Dust cakes on the pleated filter of a sweeper. A small vibration motor must shake it loose without shaking the hood above. This part carries the motor and passes the beat to the pleats.

Datum: the pleats' top and the filter's middle.
- The pleated area is 500 × 224 mm; its folds run across the long side, with crests 24 mm apart.
- Two rubber mounts with M6 threads hang from the hood, 228 mm either side of the middle. Their lower faces are 54 mm up.
- The hood is 251 mm long inside to each side, and its roof is 74 mm up.
- The motor is 54 mm high and weighs 0.6 kg. Two M4 screws, 92 mm apart, hold its 3 mm ears; it sits 140 mm to one side.
- The screws must not touch the pleats.
- Damp, abrasive dust. 300 a year.

The beat should reach many folds at once, so the part is a long strip lying across them, with its ends cranked up to the rubber mounts. It is laser-cut from 304, which needs no coating for the dust to wear off, and folded four times.

The flat middle is 404 mm long over its bends and 30 mm wide and touches 16 crests. At each end it rises to 54 mm and turns outward into a foot with a 6.6 mm hole under the mount. Only rubber joins it to the hood. The feet end 240 mm out, 11 mm clear of the hood's ends.

Sheet of 3 mm takes the M4 threads directly. An M4 × 6 screw through the motor's 3 mm ear then ends flush with the underside and cannot prick the filter. The motor's top comes to 57 mm, which leaves 17 mm under the roof for its movement.

The part in OpenSCAD (millimetres):

```openscad
// Shaker bar. It lies on the pleats and hangs on two rubber bobbins, so that the shaker beats the filter alone.
//
// Drawn where it sits in the sweeper, with y to the rear and z up: the filter's middle is at x = 0, y = 235, and the pleats' top at z = 788.

$fn = 96;
eps = 0.01;

SIDES = [1, -1];

FILTER_Y = [123, 347];
FILTER_RIM = 8;
FAN_Z = 865;
FILTER_MID = (FILTER_Y[0] + FILTER_Y[1]) / 2;
HOPPER_Z = [340, 780];

FILTER_Z = HOPPER_Z[1];
SHAKER_AT = [-140, FILTER_MID];
SHAKER_FIX = [for (s = SIDES) [SHAKER_AT[0] + s * 46, FILTER_MID]];
HOOD_LOW = FILTER_Z + FILTER_RIM;
HOOD_T = 3;
BOBBIN = 20;
BOBBIN_AT = [for (s = SIDES) [s * 228, FILTER_MID]];
BOBBIN_Z = FAN_Z - HOOD_T - BOBBIN;

x = BOBBIN_AT[0][0];
t = 3;
radius = t;  // inside of the bends
width = 30;
room = 50;   // spare space above and beside the bar, trimmed off

// The space above the bar's underside, with rounded bends, shrunk by inset.
module space(inset = 0) {
    offset(r = -radius - inset)
        offset(r = 2 * radius + t)
            offset(delta = -radius - t)
                union() {
                    translate([-(x - 26), HOOD_LOW])
                        square([2 * (x - 26), BOBBIN_Z + room - HOOD_LOW]);
                    translate([-(x + 12 + room), BOBBIN_Z - t])
                        square([2 * (x + 12 + room), t + room]);
                }
}

// The bent strip, seen from the front: u = x, v = z.
module strip() {
    intersection() {
        difference() {
            space();
            space(t);
        }
        translate([-(x + 12), HOOD_LOW - 1])
            square([2 * (x + 12), BOBBIN_Z - HOOD_LOW + 2]);
    }
}

// Holes through the metal that starts at height z.
module holes(d, spots, z) {
    for (p = spots)
        translate([p[0], p[1], z - eps])
            cylinder(d = d, h = t + 2 * eps);
}

difference() {
    translate([0, FILTER_MID + width / 2, 0])
        rotate([90, 0, 0])
            linear_extrude(width)
                strip();
    holes(6.6, BOBBIN_AT, BOBBIN_Z - t);
    holes(4, SHAKER_FIX, HOOD_LOW);
}
```
